Hold a rubber seal at the bottom of a plug's round well, and give the incoming shroud a firm stop. Heights are from that stop face, positive into the plug.

- Well: 32.6 mm diameter, moulded in PA6-GF30 V0, floor at 2.8 mm
- Seal: 25 mm sleeve that runs on past the stop face; its foot is 28.6 mm in diameter and 1.6 mm thick, against the floor
- Shroud: end face from 27 to 29.9 mm diameter, pushed on with up to 100 N
- The seal must stay put when the shroud is pulled off
- Fixing must be permanent, with no glue and no waiting time
- V-0
- 50,000 a year

A flat ring can do both jobs if it is welded into the well. I mould it in PA6-GF30 V0, the same grade as the housing, so the two can be joined ultrasonically in a moment.

The ring fills the well: 32.6 mm across and 2.8 mm high, with its flat face as the shroud's stop. A small chamfer on the inner end helps it enter. A ring and well of the same size all the way down would leave the weld nothing to melt: it needs a shear joint with 0.2 mm a side of overlap. An oversize ring would jam on its way in, so I ask the housing's designer to narrow the well to 32.2 mm over the last 1.5 mm above its floor; the chamfer, 32 mm across at its end, then starts the ring in it. Over the 1.3 mm next to the stop face, the ring too is only 32.2 mm across. That leaves 26 mm³ round it for the melt, as much as the overlap holds; without this room, melt could keep the ring off the floor. The 25.4 mm bore leaves 0.2 mm a side round the seal's sleeve.

Behind a 1.4 mm lip, the bore opens to 29.4 mm for the foot, with 0.4 mm a side for the rubber to spread. This recess is also 1.4 mm deep, so it presses the 1.6 mm foot by 0.2 mm. The lip overlaps the foot by 1.6 mm all round and keeps it from following the shroud.

The part in build123d (millimetres):

```python
"""Seal retainer."""

from build123d import *

PLAY = 0.2  # a side, between mouldings that slide
WELL_D = 32.6
LIP_ROOT_D = 25
FOOT_D = 28.6
RETAINER_L, RETAINER_LIP = 2.8, 1.4
WELD_L, MELT = 1.5, 0.2  # shear joint: over its last WELD_L the well is narrower by MELT a side


def turned(*corners):
    """A solid of revolution about z, from (diameter, z) corners."""
    with BuildPart() as body:
        with BuildSketch(Plane.XZ):
            Polygon(*[(d / 2, z) for d, z in corners], align=None)
        revolve(axis=Axis.Z)
    return body.part


# Shuts the nose seal's foot in at the bottom of the well; the shroud bottoms on it
bore, recess = LIP_ROOT_D + 2 * PLAY, FOOT_D + 4 * PLAY
neck_d, weld = WELL_D - 2 * MELT, RETAINER_L - WELD_L  # the melt gathers round the neck
with BuildPart() as ring:
    add(turned((bore, 0), (neck_d, 0), (neck_d, weld), (WELL_D, weld), (WELL_D, RETAINER_L - 0.3), (WELL_D - 0.6, RETAINER_L), (recess, RETAINER_L),
               (recess, RETAINER_LIP), (bore, RETAINER_LIP)))

result = ring.part
```
